- Half of a bolted joint in a brace under an underwater vehicle's arm; it lets the arm's foot be taken out.
- Sits on the end of a side arm, a tube of 22 mm outside diameter and 1.2 mm wall.
- Faces a matching flange, 46 mm across and 5 mm thick, with six 4.5 mm holes on a 36 mm circle, over a 1 mm hard packer. M4 × 10 screws come from that side.
- Behind it there is little more than 20 mm before the upright that the side arm grows from.
- The joint floods and seals nothing.
- 240 a year, in salt water.

Nuts would have to be held in the short gap behind the joint, so this half is tapped: six M4 holes right through 5 mm of metal. The screws pass 6 mm of flange and packer and engage 4 mm of thread, which is enough for a brace that holds no pressure.

The disc is turned from stainless steel 316, 46 mm across to match its partner. From the back a 22.1 mm socket, 3 mm deep, centres the tube. A 2 mm lip with a 19 mm bore stops it, so the tube's end never reaches the joint face and the weld stays at the back. The face can then be left as turned.

The bore stays open, since both sides flood.

CAD program (CadQuery, mm):

```python
"""Tee flange."""

import cadquery as cq

PIPE_D = 22
PIPE_BOLTS = 36, 6

pcd, bolts = PIPE_BOLTS

result = (
    cq.Workplane("XY")
    .circle(46 / 2)
    .extrude(5)
    .faces(">Z")
    .workplane(origin=(0, 0, 0))
    .cboreHole(19, PIPE_D + 0.1, 3)
    .faces("<Z")
    .edges()
    .chamfer(0.3)
    .faces(">Z")
    .edges(cq.selectors.RadiusNthSelector(0))
    .chamfer(0.3)
    .faces(">Z")
    .edges(cq.selectors.RadiusNthSelector(-1))
    .chamfer(0.5)
    .faces(">Z")
    .workplane(origin=(0, 0, 0))
    .polarArray(pcd / 2, 180 / bolts, 360, bolts)
    .hole(4)
)
```
